The worker lifts this sleeve with wet gloves to drop a worn brush. It surrounds a coupling body that is 18 mm across and widens to 24 mm from z 19.2 to 29. z = 0 is the middle of a snap ring, 19.6 mm outside, on which the sleeve rests.

Three 4 mm balls sit in the body at z 3.8. Locked, they end flush with its 18 mm surface, and the sleeve must hold them there. Released, they need 19.9 mm across. The lift is 5 mm, stopped by the wider head. A spring, 21.6 mm outside, pushes down from the head's underside with about 10 N, and with 13 N at full lift; its lower end belongs at z 5. A 4 mm cross pin at z 23 has to be driven in with the sleeve in place. Above z 28.5 a fixed skirt of 38 mm bore surrounds it, closed at z 33.5; a screw column in the skirt comes within 15.5 mm of the axis. Dirty water is everywhere. Quantity: 8,000 yearly.

One bar of 303 stainless, turned and bored, gives all the steps on one axis, and it doesn't rust in the wash water. Outside, the sleeve is a 30 mm round, 29.5 mm long, which leaves 4 mm to the skirt and 0.5 mm to the column in it. A plain round would be too smooth for wet gloves: where friction falls to 0.1, finger and thumb would have to pinch it with 65 N to lift it all the way against the spring's 13 N. So a grip groove runs round it from z 1.5 to 12.5, 1.5 mm deep; it leaves 2.2 mm of wall. A gloved fingertip, taken as a stiff round 20 mm across, reaches the groove's floor and meets its upper edge at 32°. Finger and thumb each lift 6.5 N, and even with no friction a pinch of 6.5 N / tan 32° = 10.4 N keeps them in the groove.

The work is in the bore. An 18.1 mm land lies behind the balls and keeps them in. Below it a 45° ramp opens to 20.6 mm. Lifted by 5 mm, the sleeve brings this wider bore to the balls and they can move out; let go, the ramp pushes them in again. The same ramp comes to rest on the snap ring.

Above the land, a 22.6 mm room takes the spring. A shoulder then meets the head after 5 mm, and a 24.1 mm bore guides the sleeve on the head. Two 6.5 mm cross holes let the pin and its punch through.

The model, in build123d:

```python
"""Release sleeve.

Heights named _Z are from the panel that the brush cleans; the snap ring's middle is at 77.
The solid stands on its own lower end, so its z = 0 lies 1.5 mm below the brief's.
"""

import math
from build123d import *

NOSE_D = 18
HEAD_D = 24
HEAD_Z = 96.2
SLEEVE_D, SLEEVE_Z, SLEEVE_TOP_Z, SLEEVE_LIFT, SLEEVE_PLAY = 30, 75.5, 105, 5, 0.1
SLEEVE_ROOM_D, BALL_ROOM_D, LAND_TOP_Z, ACCESS_D = 22.6, 20.6, 82, 6.5
GRIP_D, GRIP_Z, GRIP_TOP_Z = 27, 78.5, 89.5  # a groove as wide as a gloved fingertip needs, which lifts the sleeve by its upper edge
RING_Z, RING_WIRE = 77, 1.6  # DIN 7993 A18
CROSS_PIN_Z = 100


def turned(points, base=0):
    """Half section of a round piece, from (radius, height) points."""
    with BuildSketch(Plane.XZ) as section:
        with BuildLine():
            Polyline(*[(r, z - base) for r, z in points], close=True)
        make_face()
    return section.sketch


LAND_Z, LIFT_STOP_Z = RING_Z + RING_WIRE / math.sqrt(2) - SLEEVE_PLAY / 2, HEAD_Z - SLEEVE_LIFT


def sleeve_outline():
    """Outside and bore of the release sleeve, each from the top down."""
    outer, land, room, guide = SLEEVE_D / 2, (NOSE_D + SLEEVE_PLAY) / 2, SLEEVE_ROOM_D / 2, (HEAD_D + SLEEVE_PLAY) / 2
    grip = [(outer, GRIP_TOP_Z + 0.3), (outer - 0.3, GRIP_TOP_Z), (GRIP_D / 2, GRIP_TOP_Z), (GRIP_D / 2, GRIP_Z), (outer - 0.3, GRIP_Z), (outer, GRIP_Z - 0.3)]
    outside = [(outer - 0.6, SLEEVE_TOP_Z), (outer, SLEEVE_TOP_Z - 0.6), *grip, (outer, SLEEVE_Z + 0.6), (outer - 0.6, SLEEVE_Z)]
    bore = [(guide + 0.5, SLEEVE_TOP_Z), (guide, SLEEVE_TOP_Z - 0.5), (guide, LIFT_STOP_Z), (room, LIFT_STOP_Z), (room, LAND_TOP_Z), (land + 0.3, LAND_TOP_Z), (land, LAND_TOP_Z - 0.3)]
    relief = BALL_ROOM_D / 2
    return outside, bore + [(land, LAND_Z), (relief, LAND_Z - relief + land), (relief, SLEEVE_Z + 0.3), (relief + 0.3, SLEEVE_Z)]


outside, bore = sleeve_outline()
with BuildPart() as sleeve:
    revolve(turned(outside + bore[::-1], SLEEVE_Z), Axis.Z)
    with Locations((0, 0, CROSS_PIN_Z - SLEEVE_Z)):
        Cylinder(ACCESS_D / 2, 40, rotation=(0, 90, 0), mode=Mode.SUBTRACT)

result = sleeve.part
```
